A 13.2 kg flight battery is lowered by hand between two of these, one on each frame rail, and hangs from them. One part must serve both sides.

Datum: the pack's side face and the rail's top face, at the middle of the pack's lug.

- Pack: a lug 80 mm long, its underside 23 mm up, sticks out 7.7 mm. Below it runs an upright groove, 48 wide and 6 deep, to the pack's bottom, 226 mm below the rail's top.
- The guide must steer the pack well before its contacts meet, in the last 20 mm.
- Rail: 39 to 63 mm out; M4 threads 53 mm out, 18 mm to each side; between them, 50 mm out, an M6 cap head, 10 across and 6 high. A second such head stands 38 mm aft of it, on either rail.
- Catch (on the right rail only): 72 mm long and 3.4 mm thick, on 3 mm pins 12 mm out and 19 mm up; it swings 12° outward. Shut, its heel reaches 6.5 mm from the pins toward the pack, with its underside 1.4 mm below them; its tail ends 11.5 mm below them. A 6 mm coil spring, 7.8 mm long as fitted, pushes its tail outward 7.5 mm below the pins.
- Load: 270 N down (unladen, full thrust).
- Hosing, fertiliser. 6,000 a year.

Bearing, steering and latching meet here, so I mould them as one piece in PA6-GF30.

A 3 mm plate stands 1.5 mm off the pack, and the lug rests on its top edge. Over 80 mm that is 270 / 240 mm² = 1.1 MPa. Two cheeks carry the catch's pins and run down to the foot as gussets, so they also stop the plate from leaning. Bending governs: the load hangs 36 mm inside the rail's edge, which makes 270 × 36 = 9,700 N mm there. The foot, 79 × 4.1 mm, and two gussets, 2.7 mm thick and 9.3 mm high over all, have a section modulus of 157 mm³, so they see 62 MPa, or 79 MPa if only half of the foot's width helps. Moist PA6-GF30 breaks at about 100 MPa, and sooner when the sun heats it, so a part that carries the battery should stay under half of that. As drawn it doesn't: the gussets must end 6 mm higher. At the rail's edge they are then 14.4 mm high over all, and the section modulus is 301 mm³, or 272 mm³ with half of the foot's width, which makes 32 to 36 MPa. Past their ends the foot bends alone, 56 mm wide, with a section modulus of 157 mm³. The screws hold it 14 mm from the rail's edge, so it sees 9,700 × 9 / 14 = 6,200 N mm there, or 40 MPa.

Two runners reach into the groove with 0.4 mm of play a side. They go down 65 mm below the rail's top and have a sloping lead-in above. The pack's groove meets them some 240 mm before it is seated, long before the contacts.

The foot is 4 mm thick, with two screw holes and an 11.5 mm hole that clears the M6 head between them. Past the gussets it narrows to 56 mm, which clears the second head by 1 mm on either rail. A ledge and two pads stop the catch at each end of its swing, and a shallow seat holds the spring. The part is symmetrical, so it fits either rail.

The part in CadQuery (millimetres):

```python
"""Battery guide."""

import math
import cadquery as cq

CLEAR = {3: 3.4, 4: 4.5, 5: 5.5, 6: 6.6, 8: 9}  # clearance holes, ISO 273
ROOT_R = 1  # in the inside corners of mouldings


def sin(degrees):
    return math.sin(math.radians(degrees))


def cos(degrees):
    return math.cos(math.radians(degrees))


def tan(degrees):
    return math.tan(math.radians(degrees))


def both_sides(half):
    """An outline that is symmetric about x, from its left half."""
    return list(half) + [(x, -y, *rest) for x, y, *rest in half[::-1] if y]


def outline(plane, at, points):
    """A pending wire through points (x, y) or (x, y, corner radius), at that offset from the plane."""
    face = cq.Face.makeFromWires(cq.Wire.makePolygon([cq.Vector(p[0], p[1], 0) for p in points], close=True))
    for x, y, radius in (p for p in points if len(p) == 3 and p[2]):
        corner = min(face.Vertices(), key=lambda v: (v.Center() - cq.Vector(x, y, 0)).Length)
        face = face.fillet2D(radius, [corner])
    work = cq.Workplane(plane).workplane(offset=at)
    return work.newObject([face.outerWire().moved(work.plane.location)]).toPending()


def profile(points):
    """An outline in (x, z), drawn across the whole width of the part."""
    return outline("XZ", -50, points).extrude(100)


def inset(points, by):
    """The same outline, anticlockwise, with every side moved inward."""
    moved = []
    for before, here, after in zip(points[-1:] + points, points, points[1:] + points[:1]):
        a = cq.Vector(here[0] - before[0], here[1] - before[1], 0).normalized()
        b = cq.Vector(after[0] - here[0], after[1] - here[1], 0).normalized()
        step = cq.Vector(-a.y - b.y, a.x + b.x, 0) * (by / (1 + a.dot(b)))
        radius = [max(r - by * math.copysign(1, a.cross(b).z), 1) if r else 0 for r in here[2:]]
        moved.append((here[0] + step.x, here[1] + step.y, *radius))
    return moved


def drafted(points, start, end, draft=0.6):
    """An anticlockwise outline in (y, z) that narrows by its draft as it is drawn along x from start to end."""
    wires = [outline("YZ", at, inset(points, abs(at - start) * tan(draft))).val() for at in (start, end)]
    return cq.Workplane(obj=cq.Solid.makeLoft(wires, True))


def peg(d, at, way, length, draft=0.6):
    """A boss or a cored hole, of that diameter where it starts; it widens from there."""
    return cq.Solid.makeCone(d / 2, d / 2 + length * tan(draft), length, cq.Vector(*at), cq.Vector(*way))


def oblong(x0, x1, y0, y1, radius=0):
    return [(x0, y0, radius), (x1, y0, radius), (x1, y1, radius), (x0, y1, radius)]


ABOVE = (0, 0, 1)
SPRING_OD = 6
ARM_Z = 541
CHANNEL_H = 50
FRAME_TOP = ARM_Z + CHANNEL_H / 2
RAIL_Y = 185
RAIL_BOLT_Y = 172
GUIDE_SCREWS, GUIDE_SCREW_Y = (-18, 18), 175
CATCH_HALF = 36
CATCH_CHEEK = 3.4
CATCH_PIN = 3
CATCH_OPEN = 12
CATCH_LUG = CATCH_HALF + 0.3 + CATCH_CHEEK
CATCH_TAIL = -11.5
CATCH_T = 1.7
CATCH_BACK, CATCH_WALL, CATCH_SPRING_Z, CATCH_SEAT = -10.5, -7.5, -7.5, 1
BASE_Z = (-12.5, 4)
GUIDE_Y, GUIDE_Z = 134, 585
GUIDE_SEAT = BASE_Z[1]  # the battery's lug rests this far above the pin
CATCH_HEEL = (-6.5, -1.4, 0.9)

FLUTE_HALF, FLUTE_DEPTH, FLUTE_PLAY = 24, 6, 0.4  # the guides run in the flutes long before the contacts meet
GUIDE_FOOT, GUIDE_GUSSET, GUIDE_DROP, GUIDE_FLOOR = 4, 31, 66, FRAME_TOP - GUIDE_Z
GUIDE_UNDER = [(CATCH_WALL - 1, GUIDE_FLOOR - 100), (CATCH_WALL, GUIDE_FLOOR, 1.5), (70, GUIDE_FLOOR), (70, GUIDE_FLOOR - 100)]


def make_battery_guide():
    """x points away from the pack and z up. The origin is on the axis of the catch's pins, 12 out from the pack's side face and 19 above the rail's top."""
    floor, end, screws_x = GUIDE_FLOOR, RAIL_Y - 2 - GUIDE_Y, GUIDE_SCREW_Y - GUIDE_Y
    low, tip, flank = floor - GUIDE_DROP, CATCH_BACK - FLUTE_DEPTH - 0.5, FLUTE_HALF - FLUTE_PLAY

    def top(x):
        return floor + GUIDE_FOOT + (screws_x - x) * tan(0.55)

    plate = both_sides([(GUIDE_SEAT, CATCH_LUG + 0.5), (floor - 5, CATCH_LUG + 0.5, 6), (floor - 22, flank + 3, 6), (low, flank + 3, 3)])
    guide = drafted([(y, z, *r) for z, y, *r in plate[::-1]], CATCH_BACK, CATCH_WALL)

    # the foot, with a top that slopes for draft
    foot = both_sides([(end, 27, 4), (GUIDE_GUSSET + 1, 28, 2), (GUIDE_GUSSET + 1, CATCH_LUG - 0.1), (CATCH_WALL, CATCH_LUG + 0.3)])
    guide = guide.union(
        outline("XY", floor - 2, foot)
        .extrude(2 - floor)
        .intersect(profile([(CATCH_WALL, floor - 2), (end, floor - 2), (end, top(end)), (CATCH_WALL, top(CATCH_WALL))]))
    )

    # the ledge under the heel
    guide = guide.union(drafted(oblong(-16, 16, -3.9, CATCH_HEEL[1]), CATCH_WALL, -4.4))

    # a cheek, which thins toward its end
    cheek = profile([
        (CATCH_WALL, BASE_Z[1] - 0.1),
        (3.8, BASE_Z[1] - 0.3, 2),
        (GUIDE_GUSSET, floor + GUIDE_FOOT + 3, 2),
        (GUIDE_GUSSET, floor + 1),
        (CATCH_WALL, floor + 1),
    ]).intersect(drafted(oblong(CATCH_LUG - CATCH_CHEEK, CATCH_LUG, -100, 100), CATCH_WALL, GUIDE_GUSSET + 1))

    # a pad behind the tail
    stop = -CATCH_T * cos(CATCH_OPEN) + (CATCH_TAIL + 0.5) * sin(CATCH_OPEN)
    pad = drafted(oblong(5, 12, BASE_Z[0] + 0.2, BASE_Z[0] + 3.2, 1), CATCH_WALL, stop, 1)

    # a runner with a lead-in
    runner = drafted(
        [(flank - 3.2, low + 1), (flank, low + 1), (flank, -10), (flank - 2, 0), (flank - 3.2, 0)], CATCH_BACK, tip
    ).cut(profile([(tip - 0.9, -12), (CATCH_BACK - 1.1, 2), (tip - 0.9, 2)]))

    for feature in (cheek, pad, runner):
        guide = guide.union(feature).union(feature.mirror("XZ"))

    # the room under the guide's foot, with the holes for its screws and for the rail bolt's head
    guide = guide.cut(profile(GUIDE_UNDER))
    holes = [(CLEAR[4], screws_x, at) for at in GUIDE_SCREWS] + [(11.5, RAIL_BOLT_Y - GUIDE_Y, 0)]
    for d, x, y in holes:
        guide = guide.cut(peg(d, (x, y, floor), ABOVE, GUIDE_FOOT + 1, -0.6))

    # the catch's pins and the seat of its spring
    guide = guide.cut(cq.Workplane("XZ", origin=(0, 50, 0)).circle(CATCH_PIN / 2).extrude(100))
    guide = guide.cut(peg(SPRING_OD + 0.5, (CATCH_WALL - CATCH_SEAT, 0, CATCH_SPRING_Z), (1, 0, 0), CATCH_SEAT, 1))

    # inside corners: the foot against the wall and the cheeks, and the inner sides of the runners
    cheek_x, cheek_y = (CATCH_WALL + GUIDE_GUSSET) / 2, CATCH_LUG - CATCH_CHEEK + 0.2
    corners = [
        (CATCH_WALL, 0, top(CATCH_WALL)),
        (cheek_x, -cheek_y, top(cheek_x)),
        (cheek_x, cheek_y, top(cheek_x)),
        (CATCH_BACK, 3.2 - flank, (low + 1) / 2),
        (CATCH_BACK, flank - 3.2, (low + 1) / 2),
    ]
    edges = [guide.edges(cq.selectors.NearestToPointSelector(corner)).val() for corner in corners]
    return guide.newObject(edges).fillet(ROOT_R)


result = make_battery_guide()
```
